Each head lamp of a small outdoor vehicle stands on a raised seat on the sloping front cover.

Requirements, from the middle of the cover's slope, x outward along the cover and heights square to it:
- The slope is 67 mm wide, of 1.5 mm steel, with an 88 x 36 mm opening centred at x = 98.
- The lamp's centre is at x = 98, and its beam leans 7 to 8° outward.
- The lamp has a 104 x 42 mm rim, a body 79 x 31 mm and 20 mm deep behind it, and two M3 screws 92 mm apart. It weighs 80 g and is changed from outside.
- A scanner looks out beside the pods, so nothing may reach inside x = 40.
- Rain and stone chips.
- 80 a year, in the cover's colour.

A wedge gives the lean: 24 mm high at x = 42 and 9 mm at x = 156, which is 7.5°. I fold it from 1.52 mm DC01, the same steel as the cover, so that it can be welded on and coated with it. The top is the middle of the blank, and two sides and two ends bend down from it. Four bends need no tool of their own, which suits 80 a year.

At 60 mm wide it stays on the slope, and the lamp's whole rim rests on the flat between the bends. The top is 16.6 mm above the cover at the lamp's middle, so the 20 mm body dips through the cover's opening. An 80 x 32 mm window passes that body with half a millimetre a side. Two pressed-in M3 nuts let the lamp be changed from outside. The lower edges stop 0.2 mm above the cover, for the weld.

Folding alone wouldn't keep rain out: it leaves a 0.3 mm slit at each of the four corners, with a hole about 2 mm wide at the top where two bends meet, and the cover's opening lies below. So I have the corners TIG-welded shut with filler, and the lower edges welded all round, before pod and cover are coated. The bead at the high end may be 1.5 mm wide: it then ends at x = 40.5, still outside the scanner's limit.

CAD program (CadQuery, mm):

```python
"""Lamp pod. A wedge that is welded on the front cover's slope.
Against rain, its four corners are welded shut and its lower edges welded all round, before coating; the welds are left out."""

import math
import cadquery as cq

THIN = 1.52
CLINCH = {3: (4.2, 6.3, 1.5), 4: (5.4, 7.9, 2), 5: (6.4, 8.7, 2)}  # hole, body and height of a clinch nut
LAMP_Y = 98
LAMP_W = 42
LAMP_PITCH = 92
POD_Y, POD_H, POD_W = (42, 156), (24, 9), 60  # the ends in x, the height at each, and the width; the high end is beside the scanner
FOOT = 0.2  # height of the lower edges
SEAM = THIN + 0.2  # how far the walls stop before the open corners
BEND = 2 * THIN  # outer radius of the bends

POD_TILT = math.atan2(POD_H[0] - POD_H[1], POD_Y[1] - POD_Y[0])


def roof(x, depth=0):
    """Height at x of the slope, or of a plane that lies depth below it."""
    return POD_H[0] - (x - POD_Y[0]) * math.tan(POD_TILT) - depth / math.cos(POD_TILT)


def wedge(inset, depth):
    """Outline of the pod seen from the side, inset at the ends and depth below the slope."""
    a, b = POD_Y[0] + inset, POD_Y[1] - inset
    return [(a, FOOT), (b, FOOT), (b, roof(b, depth)), (a, roof(a, depth))]


POD_LAMP = cq.Plane(
    origin=(LAMP_Y, 0, roof(LAMP_Y)),
    xDir=(math.cos(POD_TILT), 0, -math.sin(POD_TILT)),
    normal=(math.sin(POD_TILT), 0, math.cos(POD_TILT)),
)

# how far the bends at the high and the low end reach from their corners
setbacks = [BEND * math.tan(math.pi / 4 + tilt / 2) for tilt in (POD_TILT, -POD_TILT)]


def band(inset):
    """The wedge between the side bends, rounded at the top of both ends."""
    return (
        cq.Workplane("XZ")
        .polyline(wedge(inset, inset))
        .close()
        .extrude(POD_W / 2 - BEND, both=True)
        .edges("|Y and (not <Z)")
        .fillet(BEND - inset)
    )


# top, bent down at both ends
pod = band(0).cut(band(THIN))

# end walls, wider than their bends
for x, height, setback in zip((POD_Y[0], POD_Y[1] - THIN), POD_H, setbacks):
    wall = cq.Workplane("XY", origin=(x, 0, FOOT)).box(
        THIN, POD_W - 2 * SEAM, height - setback - FOOT, centered=(False, True, False)
    )
    pod = pod.union(wall)

# side bends, as a channel that lies along the slope
start = (POD_Y[0] - LAMP_Y) / math.cos(POD_TILT) + setbacks[0]
end = (POD_Y[1] - LAMP_Y) / math.cos(POD_TILT) - setbacks[1]


def rail(inset):
    return (
        cq.Workplane("XY", origin=(start, 0, -3 * THIN))
        .box(end - start, POD_W - 2 * inset, 3 * THIN - inset, centered=(False, True, False))
        .edges("|X and >Z")
        .fillet(BEND - inset)
    )


channel = rail(0).cut(rail(THIN))
pod = pod.union(cq.Workplane(obj=channel.val().moved(POD_LAMP.location)))

# side walls
sides = (
    cq.Workplane("XZ")
    .workplane(offset=POD_W / 2 - THIN)
    .polyline(wedge(SEAM, BEND))
    .close()
    .extrude(THIN)
)
pod = pod.union(sides).union(sides.mirror("XZ"))

# window and screws of the lamp
window = cq.Sketch().rect(LAMP_PITCH - 12, LAMP_W - 10).vertices().fillet(4)
pod = pod.cut(cq.Workplane(POD_LAMP).placeSketch(window).extrude(-8))
pod = pod.cut(
    cq.Workplane(POD_LAMP)
    .pushPoints([(-LAMP_PITCH / 2, 0), (LAMP_PITCH / 2, 0)])
    .circle(CLINCH[3][0] / 2)
    .extrude(4, both=True)
)

result = pod
```
